A 50 W motor drives a shaker's crank through a flat belt, 7 mm wide and 1 mm thick. Needed: the large pulley on the crank, 400 a year.
- Datum: crank axis; z = 0 at the pulley's lower face, where a circlip holds it.
- Shaft seat: 12 mm across, from z 0 to a shoulder at z 11. A parallel key, 4 × 4 × 10 mm with round ends, stands 1.5 mm out of it.
- The motor pulley is 25 mm across, 297.5 mm away. At the motor's 3,200 rpm the crank must reach at least 550 rpm, and at most 600.
- Torque at the crank: 0.87 N·m.
- The belt must keep to the middle, and stay on when slack.
- A fixed plate lies at z 14.5, a cover at z −6.5. The pulley comes out downwards through an opening whose nearest edge is 81 mm from the axis.
- Dry, runs day and night.

The speed limits set the diameter. With a 140 mm track and a 1 mm belt the ratio is (140 + 1) / (25 + 1) = 5.4, so the crank can reach 590 rpm.

The track is 8 mm wide for the 7 mm belt and crowned: its middle stands 0.3 mm higher than its edges, which draws the belt to the centre. Flanges of 144 mm rise 2 mm over the crown, twice the belt's thickness, and hold a slack belt. They still pass the service opening with 9 mm to spare.

I turn it from 6061-T6 as a solid disc, with flanges, track and bore in one chucking so that the track runs true. It weighs about 0.46 kg; in steel it would be 1.3 kg on the end of the shaft.

The width of 11 mm fills the seat between shoulder and circlip. The keyway is broached right through. The key presses with 0.87 / 0.006 = 145 N on 6 × 1.5 mm, or 16 MPa, which aluminium bears easily.

CAD program (FreeCAD, mm):

```python
"""Drive pulley."""

import math

import FreeCAD as App
import Part
from FreeCAD import Vector

PULLEY_D = 140
PULLEY_W = 11
END_D = 12
KEY_W = 4
PULLEY_FLANGE, CROWN, CROWN_ROOT = 144, 0.3, 0.5  # the crown centres the belt; the flanges keep a slack one on
PULLEY_BORE = END_D + 0.02
HUB_KEYWAY = END_D / 2 + 1.8
FLANGE_T = 1.5


def block(x, y, z):
    """A box between the given limits."""
    return Part.makeBox(x[1] - x[0], y[1] - y[0], z[1] - z[0], Vector(x[0], y[0], z[0]))


def arc(start, middle, end):
    """An arc through three (x, z) points."""
    return Part.Arc(*[Vector(x, 0, z) for x, z in (start, middle, end)]).toShape()


f, b, upper = PULLEY_FLANGE / 2, PULLEY_BORE / 2, PULLEY_W - FLANGE_T

# The crown's radius and centre, from its chord between the flanges
half = (upper - FLANGE_T) / 2
crown_r = (half**2 + CROWN**2) / (2 * CROWN)
crown_x = PULLEY_D / 2 - crown_r

# The root fillets touch the crown and the inner faces of the flanges
angle = math.asin((half - CROWN_ROOT) / (crown_r + CROWN_ROOT))
root_x = crown_x + (crown_r + CROWN_ROOT) * math.cos(angle)
root_z = FLANGE_T + CROWN_ROOT
touch_x = crown_x + crown_r * math.cos(angle)
touch_z = PULLEY_W / 2 - crown_r * math.sin(angle)
mid_angle = 5 * math.pi / 4 - angle / 2
mid_x = root_x + CROWN_ROOT * math.cos(mid_angle)
mid_z = root_z + CROWN_ROOT * math.sin(mid_angle)

points = [(root_x, FLANGE_T), (f, FLANGE_T), (f, 0), (b, 0), (b, PULLEY_W), (f, PULLEY_W), (f, upper), (root_x, upper)]
outline = Part.makePolygon([Vector(x, 0, z) for x, z in points])
section = Part.Wire(outline.Edges + [
    arc((root_x, upper), (mid_x, PULLEY_W - mid_z), (touch_x, PULLEY_W - touch_z)),
    arc((touch_x, PULLEY_W - touch_z), (PULLEY_D / 2, PULLEY_W / 2), (touch_x, touch_z)),
    arc((touch_x, touch_z), (mid_x, mid_z), (root_x, FLANGE_T)),
])
pulley = Part.Face(section).revolve(Vector(0, 0, 0), Vector(0, 0, 1), 360)
pulley = pulley.cut(block((0, HUB_KEYWAY), (-KEY_W / 2, KEY_W / 2), (0, PULLEY_W)))

result = pulley
Part.show(result)
```
